We need the part that joins a wheel and its gearbox to the side of a patrol robot's hull. The side is a 2 mm steel wall with a 52 mm opening round the axle, and it reaches at least 68 mm below the axle. Measure from the axle and from the part's outer face.

From inside, through the wall, comes a gearbox with a 50 mm spigot, 4.5 mm long, and four M6 tapped holes on a 62 mm square. From outside comes a bearing housing with a flat 112 mm flange, a 50 mm spigot 3 mm long, and six M6 screws on a 94 mm circle that reach 6 mm past the outer face. Both must share one axis.

The wheel loads it with up to 960 N, 132 mm outboard, and with 260 N sideways at the ground, 188 mm below the axle; the drive adds 57 N m. It sees rain and road dirt. 400 a year.

Two units have to be centred on each other, so I give them one bore to share. The gearbox's spigot reaches 2.5 mm past the wall and the housing's takes 3 mm. With half a millimetre between them, that makes a 6 mm plate.

It is S235, so it welds to the steel wall. At 130 mm square it extends beyond the flange and still stays on the wall below the axle. The outline is laser cut. The 50 mm seat is bored afterwards, because a laser edge won't centre anything, and has a 0.3 mm lead-in.

The gearbox's screws enter from outside under the housing's flange, so their heads are countersunk flush. The six housing screws thread into the plate itself. The wheel's load and side push, 176 N m together, pull the worst of them with about 2 x 176 / (6 x 0.047) = 1,250 N, which 6 mm of steel thread carries easily.

The model, in build123d:

```python
"""Axle plate. Its bore centres the gearbox from inside and the axle housing from outside."""

from math import cos, radians, sin
from build123d import *

AXLE_PLATE, AXLE_PLATE_T, SPIGOT = 130, 6, 50
GEARBOX_PITCH = 62
FLANGE_CIRCLE = 94
ON_BASE = (Align.CENTER, Align.CENTER, Align.MIN)
CLEAR = {2: 2.4, 3: 3.4, 4: 4.5, 5: 5.5, 6: 6.6, 8: 9, 10: 11}


def grid(dx, dy, x=0, y=0):
    return sorted({(x + i * dx / 2, y + j * dy / 2) for i in (-1, 1) for j in (-1, 1)})


def ring(d, count, start=0):
    return [(d / 2 * cos(radians(start + 360 * k / count)), d / 2 * sin(radians(start + 360 * k / count))) for k in range(count)]


def outline(points, plane=Plane.XY):
    """A sketch through corners (x, y) or (x, y, radius)."""
    with BuildSketch(plane) as sketch:
        Polygon(*[p[:2] for p in points], align=None)
        for x, y, r in (p for p in points if len(p) == 3):
            fillet(sketch.vertices().sort_by_distance((x, y, 0))[0], r)
    return sketch.sketch


def panel(w, h, r, x=0, y=0, plane=Plane.XY):
    """A rectangle with round corners."""
    with BuildSketch(plane) as sketch:
        with Locations((x, y)):
            RectangleRounded(w, h, r)
    return sketch.sketch


def turn(profile, mode=Mode.ADD):
    """Revolves corners (radius, z) about z."""
    revolve(outline(profile, Plane.XZ), Axis.Z, mode=mode)


def boss(d, z0, z1, spots=((0, 0),), on=Location(), mode=Mode.ADD):
    """Round bosses from z0 to z1 of the place on."""
    with Locations(*[on * Pos(x, y, z0) for x, y in spots]):
        Cylinder(d / 2, z1 - z0, align=ON_BASE, mode=mode)


def holes(d, z0, z1, spots=((0, 0),), on=Location()):
    boss(d, z0, z1, spots, on, Mode.SUBTRACT)


def countersunk(d, top, depth, spots, on=Location()):
    """Holes for ISO 10642 screws, down from the face at top."""
    with Locations(*[on * Pos(x, y, top) for x, y in spots]):
        CounterSinkHole(CLEAR[d] / 2, 1.12 * d, depth, counter_sink_angle=90)


AXLE_SCREWS = ring(FLANGE_CIRCLE, 6)

with BuildPart() as plate:
    extrude(panel(AXLE_PLATE, AXLE_PLATE, 8), -AXLE_PLATE_T)
    turn([(0, 0), (SPIGOT / 2 + 0.3, 0), (SPIGOT / 2, -0.3), (SPIGOT / 2, -AXLE_PLATE_T), (0, -AXLE_PLATE_T)], Mode.SUBTRACT)
    holes(6, -AXLE_PLATE_T, 0, AXLE_SCREWS)
    countersunk(6, 0, AXLE_PLATE_T, grid(GEARBOX_PITCH, GEARBOX_PITCH))

result = plate.part
```
